Design the piece that holds a hand exoskeleton to a wrist 175 mm round and lets the hand bend. It hangs on a 6 mm pin, 62.1 mm long, whose middle is the datum; a barrel 39 mm long and 11 mm across turns on the same pin between this piece's two sides. The pin slides in from the little finger's side, is closed at both ends by heads that seat on the pin itself, and has two flats, 5 mm apart, on its last 6.5 mm at the thumb's side, where it must not turn. The wearer fits it with one hand, and may pull on it with 30 N. It touches skin, may be stored at 60 °C, and 20 are made each year.

A stiff U in ABS does this in one piece, and at 20 a year printing needs no bending form or mould. It is printed lying down, so that the beads run round the U and carry its bending.

The bar is an oval, 6 by 16.8 mm, with its tips flattened to lie on the bed. The ears are 55.6 mm between centres, so their outer faces are 61.6 mm apart and the pin's heads leave 0.5 mm of float. Below the ears the arms flare to 61 mm inside, and the U is 54 mm deep under the barrel.

At 30 N the lowest point sees at most 15 × 27.8 = 417 N mm, about 7 MPa. The outer ear is drilled 6.4 mm. The thumb-side hole is the same circle cut to 5.4 mm across, which keys the flats, and its inner mouth is tapered so that the pin finds it.

CAD program (CadQuery, mm):

```python
"""Wrist band. An oval bar bent to a U in the XY plane, with two straight ears; the pin lies along x through the origin."""

import math

import cadquery as cq

PLAY = 0.4  # on the diameter of each pivot
END_FLOAT = 0.5  # along each pivot, with its screws tight
LEAD_IN = 0.3
PIN_D = 6
PIN_HOLE = PIN_D + PLAY
BAND_WIDTH, BAND_T = 16.8, 6
BAND_FLAT = 0.3  # taken off both tips of the oval, so that it lies on the printer's bed
EAR_SPACING, EAR_TOP, EAR_BOTTOM, EAR_CHAMFER = 55.6, 8.5, 7, 0.4
FLARE, FLARE_R, FLARE_LENGTH, HIP_R = 19, 5, 13, 18
SIDE_R, SIDE_TURN, CORNER_R, CORNER_TURN = 60, 16, 24, 50
KEY_WIDTH = 5


def polar(length, angle):
    return length * math.cos(math.radians(angle)), length * math.sin(math.radians(angle))


def chord(radius, start, end):
    """The step from end to end of an arc that turns from one heading to another."""
    return polar(2 * radius * math.sin(math.radians(abs(end - start) / 2)), (start + end) / 2)


def lead_in(distance, bore):
    """The cone that chamfers the mouth of a bore along x, which faces +x at a distance from the origin."""
    return cq.Solid.makeCone(
        bore / 2 - LEAD_IN,
        bore / 2 + 2 * LEAD_IN,
        3 * LEAD_IN,
        pnt=cq.Vector(distance - 2 * LEAD_IN, 0, 0),
        dir=cq.Vector(1, 0, 0),
    )


def keyhole(depth, wider):
    """The thumb-side ear's hole, which fits the wrist pin's flats, at a depth from the ear's inner face."""
    r = PIN_HOLE / 2 + wider
    h = (KEY_WIDTH + PLAY) / 2 + wider
    w = math.sqrt(r**2 - h**2)
    return (
        cq.Workplane("YZ", origin=((BAND_T - EAR_SPACING) / 2 - depth, 0, 0))
        .moveTo(-w, -h)
        .lineTo(w, -h)
        .threePointArc((r, 0), (w, h))
        .lineTo(-w, h)
        .threePointArc((-r, 0), (-w, -h))
        .close()
        .val()
    )


key_way = [keyhole(depth, wider) for depth, wider in ((0, 1.5 * LEAD_IN), (1.5 * LEAD_IN, 0), (BAND_T + END_FLOAT, 0))]

# steps along one half of the band, from the ear down
knee = chord(FLARE_R, -90, FLARE - 90)
flare = polar(FLARE_LENGTH, FLARE - 90)
hip = chord(HIP_R, FLARE - 90, -90)
side = chord(SIDE_R, -90, -90 - SIDE_TURN)
corner = chord(CORNER_R, -90 - SIDE_TURN, -90 - SIDE_TURN - CORNER_TURN)
corner_x = EAR_SPACING / 2 + sum(step[0] for step in (knee, flare, hip, side, corner))

path = (
    cq.Workplane("XY")
    .moveTo(EAR_SPACING / 2, EAR_TOP)
    .lineTo(EAR_SPACING / 2, -EAR_BOTTOM)
    .tangentArcPoint(knee)
    .line(*flare)
    .tangentArcPoint(hip)
    .tangentArcPoint(side)
    .tangentArcPoint(corner)
    .tangentArcPoint((-2 * corner_x, 0))
    .tangentArcPoint((corner[0], -corner[1]))
    .tangentArcPoint((side[0], -side[1]))
    .tangentArcPoint((hip[0], -hip[1]))
    .line(flare[0], -flare[1])
    .tangentArcPoint((knee[0], -knee[1]))
    .lineTo(-EAR_SPACING / 2, EAR_TOP)
    .wire()
)
oval = (
    cq.Sketch()
    .ellipse(BAND_T / 2, BAND_WIDTH / 2 + BAND_FLAT)
    .rect(2 * BAND_T, BAND_WIDTH, mode="i")
)
band = (
    cq.Workplane("XZ", origin=(EAR_SPACING / 2, EAR_TOP, 0))
    .placeSketch(oval)
    .sweep(path, transition="transformed")
    .faces(">Y")
    .edges()
    .chamfer(EAR_CHAMFER)
)

# the pin enters by the outer ear, and its flats find the keyed hole of the thumb-side ear
band = (
    band.cut(cq.Workplane("YZ").circle(PIN_HOLE / 2).extrude(EAR_SPACING))
    .cut(cq.Workplane(obj=lead_in((EAR_SPACING + BAND_T - LEAD_IN) / 2, PIN_HOLE)))
    .cut(cq.Workplane(obj=cq.Solid.makeLoft(key_way, True)))
)

result = band
```
